We need a lid for the rear end of the robot's wrist, where the last motor is plugged in. The wrist's end face is the datum: 72 mm outside, 57 mm bore, and four M3 tapped holes on a 63.5 mm circle at 45°. A gasket keeps the lid 0.8 mm off the face.

The motor's plug stands 4 mm out of the face, reaches 26 mm from the bore's middle and mustn't be pressed. The wrist swings about an axis 46 mm inside the face, in a fork 78 mm wide, and a rubber plug in the fork's wall lies 77.5 mm from that axis, so keep every corner inside that. It's taken off whenever the motor is unplugged. Nothing loads it except knocks. It sees dust and splashes, IP54, and it's on show. The yearly need is 500.

A round lid without odd shapes is quickest to turn from 6061-T6 bar, so it needs no pattern or casting. It is painted afterwards.

It is 72 mm across, flush with the wrist, and 10 mm high. A recess 55 mm wide and 6 mm deep makes room for the plug: with the gasket in, its floor lies 6.8 mm from the face, 2.8 mm beyond the plug. The floor is 4 mm thick.

The outer edge slopes off by 2 mm. Its outermost corner then swings at √(54.8² + 36²) = 66 mm, well inside the fork's 77.5 mm.

The M3 heads sit in 6 mm counterbores and leave 6 mm of metal under them. The solid rim, 8.5 mm wide, gives the gasket an even face.

The model, in CadQuery:

```python
"""Wrist cap. Z = 0 is its rim, which lies on the gasket 0.8 mm off the wrist's end face; Z points away from the wrist."""

import cadquery as cq

COVER_SEAT = 6
CLEAR = {3: 3.4}
SINK = {3: 6}

WRIST_D = 72
WRIST_BORE = 57
WRIST_CAP_H = 10

WRIST_CAP_PROFILE = [
    (0, WRIST_CAP_H),
    (WRIST_D / 2 - 7, WRIST_CAP_H),
    (WRIST_D / 2, WRIST_CAP_H - 2),
    (WRIST_D / 2, 0),
    (WRIST_BORE / 2 - 1, 0),
    (WRIST_BORE / 2 - 1, WRIST_CAP_H - 4),
    (0, WRIST_CAP_H - 4),
]

result = (
    cq.Workplane("XZ")
    .polyline(WRIST_CAP_PROFILE)
    .close()
    .revolve(360, (0, 0, 0), (0, 1, 0))
    # screws and their head seats
    .faces(">Z")
    .workplane(origin=(0, 0, WRIST_CAP_H))
    .polarArray(63.5 / 2, 45, 360, 4)
    .cboreHole(CLEAR[3], SINK[3], WRIST_CAP_H - COVER_SEAT)
)
```
